Design the bearing support for a toy boxer's swinging arm. The arm grows out of an upright 2 mm steel wire, which turns to and fro through 69°. The support goes on a flat, upright frame plate.

Heights are from the top of the lever hub on the wire's lower end.
- The wire's axis is 13.65 mm from the plate's face.
- The wire is straight up to 12.2 mm, where it bends away into the arm.
- The bearings are bought brass eyelets with a 3 mm body and a 2.1 mm bore. Their lips stand 0.3 mm proud on both sides.
- A stop collar, 5 mm across and 3 mm long, sits on the wire between the bearings.
- An outer shell leaves 18 mm from the plate's face.
- The worst load is the toy hanging by its fist: 7 N, 79 mm from the axis.

We need 50,000 a year.

Hanging by the fist tilts the wire with 7 x 79 = 553 N·mm, so the two bearings should stand as far apart as the straight wire allows. A U-shaped bracket does this: 11 mm over its ears, or 11.6 mm with the eyelets' lips, in a space of 12.2 mm. Each bearing then takes 553/10.2 = 54 N, in the plane of its ear, where sheet is stiff.

The bracket is blanked from 0.8 mm S355 and bent at two lines. Its web, 15 mm wide, is fixed to the plate by two 2 mm rivets, 9 mm apart. Across the rivet holes the web sees about 54 x 5.1/1.15 = 240 MPa, below yield; its twist in other poses is to be tested.

The ears taper from the web's full width to a rounded tip, 3.2 mm past the bearing, which ends 16.9 mm from the plate and clears the shell. Between them 8.8 mm stays open for the collar: 9.4 mm, less a lip of 0.3 mm on each ear.

The model, in OpenSCAD:

```openscad
// Shoulder bracket. z = 0 is the plate's face, and z points away from it. The wire runs along y; y = 0 is the bracket's mid-height, 5.95 mm above the top of the lever hub.

$fn = 96;

PLATE = 0.8;  // frame sheet
SHAFT_HOLE = 2.1;
EYELET_HOLE = 3.05;
FRAME_IN = 10.05;
FRAME_OUT = FRAME_IN + PLATE;
BRACKET_H = 11;
BRACKET_RIVET = 4.5;
RIGHT_PIVOT = [-24.5, 4];

root = BRACKET_H / 2 - 2 * PLATE;  // where the bends start
half = BRACKET_RIVET + 3;
ear = 2 * PLATE;  // where the bends end
eye = -RIGHT_PIVOT[0] - FRAME_OUT;
top = eye + 3.2;
top_half = 2.8;
top_r = 2.6;
side_r = 1;
eps = 0.01;

// The space between the bend axes, open towards +z.
module core() {
    translate([-root, ear]) square([2 * root, top]);
}

// The folded sheet, seen along x.
module channel() {
    difference() {
        offset(r = 2 * PLATE) core();
        offset(r = PLATE) core();
    }
}

// An ear and the web below it, seen along y.
module ear_outline() {
    lean = atan((half - top_half) / (top - ear - 1));
    difference() {
        hull() {
            translate([-half, -eps]) square([2 * half, ear]);
            for (s = [-1, 1]) {
                translate([s * (half - side_r), ear + 1 - side_r * tan(lean / 2)])
                    circle(side_r);
                translate([s * (top_half - top_r * tan((90 - lean) / 2)), top - top_r])
                    circle(top_r);
            }
        }
        translate([0, eye]) circle(d = EYELET_HOLE);
    }
}

// Its web is riveted to the frame plate; the two ears carry the arm's wire.
module shoulder_bracket() {
    difference() {
        intersection() {
            rotate([90, 0, 90])
                linear_extrude(2 * half + 2, center = true) channel();
            rotate([90, 0, 0])
                linear_extrude(BRACKET_H + 2, center = true) ear_outline();
        }
        for (x = [-BRACKET_RIVET, BRACKET_RIVET])
            translate([x, 0, -eps]) cylinder(d = SHAFT_HOLE, h = PLATE + 2 * eps);
    }
}

shoulder_bracket();
```
